Four of these in each drone, 240 a year, join the removable wing to plywood frames 9 mm thick in the pod. The wing rib's foot rests on top of the bracket and an M8 bolt comes down through it, 16 mm into the front brackets and 14 mm into the rear ones; from that bolt's axis and the top face, the frame's surface is 8 mm away fore or aft, and its two M6 bolts pass 16 mm inboard, 30 and 54 mm down. The fuel tank's side is 36 mm inboard, the hull's inside is 14 mm outboard at 26 mm down and 8.5 mm at 66 mm down, and the bolt pulls up with 1.3 kN at 3.8 g. Left and right, front and rear places mirror each other, and the wing comes off often.

Because the wing comes off often, the bracket needs a deep thread that lasts. A steel bolt that turns in bare aluminium wears the thread and seizes, however deep it is, so the hole takes a stainless wire thread insert, M8 and 16 mm long. I mill the bracket from 6061 plate, 16 mm thick, so that 3.2 mm of metal stand on each side of the insert's tapped hole, which is 9.6 mm across and threaded 19 mm deep. The insert is set 1 mm under the top face and its tang is broken off; the bolt fills 13 to 15 mm of it, which is strong enough.

The pull acts 16 mm outboard of the M6 bolts, which are 24 mm apart. Each takes 1,300 x 16 / 24 = 870 N sideways and 650 N up, about 1.1 kN together, little for an M6.

The block is 36 mm wide and 66 high. Its outer side slopes in by 12 mm below the thread, to follow the hull. The M8 lies in the middle of the thickness and the M6 holes go straight through, so the same block turned round serves all four places.

CAD program (CadQuery, mm):

```python
"""Wing bracket."""

import cadquery as cq

CLEAR = {3: 3.4, 4: 4.5, 5: 5.5, 6: 6.6, 8: 9}  # ISO 273, medium
ROOT_BOLT_X = 296
BRACKET_X = (268, 304)
BRACKET_T = 16
BRACKET_HEIGHT = 66
BRACKET_BOLTS = ((280, 30), (280, 54))
INSERT_D = 9.6  # across the tapped hole of a wire thread insert M8 x 16


def bracket_holes():
    return (
        cq.Workplane("XZ", origin=(ROOT_BOLT_X, 0, BRACKET_T / 2))
        .circle(INSERT_D / 2)
        .extrude(23)
    )


def bracket_outline():
    """x outboard from the pod's middle, so that the M8's axis is at 296; y up from the top face. Its outer side falls in with the hull."""
    inner, outer = BRACKET_X
    return cq.Workplane("XY").polyline(
        [(inner, 0), (inner, -BRACKET_HEIGHT), (outer - 12, -BRACKET_HEIGHT), (outer, -26), (outer, 0)]
    ).close()


def make_wing_bracket():
    bolts = (
        cq.Workplane("XY")
        .pushPoints([(x, -drop) for x, drop in BRACKET_BOLTS])
        .circle(CLEAR[6] / 2)
        .extrude(BRACKET_T)
    )
    return (
        bracket_outline()
        .extrude(BRACKET_T)
        .edges("|Z")
        .fillet(3)
        .cut(bolts)
        .cut(bracket_holes())
    )


result = make_wing_bracket()
```
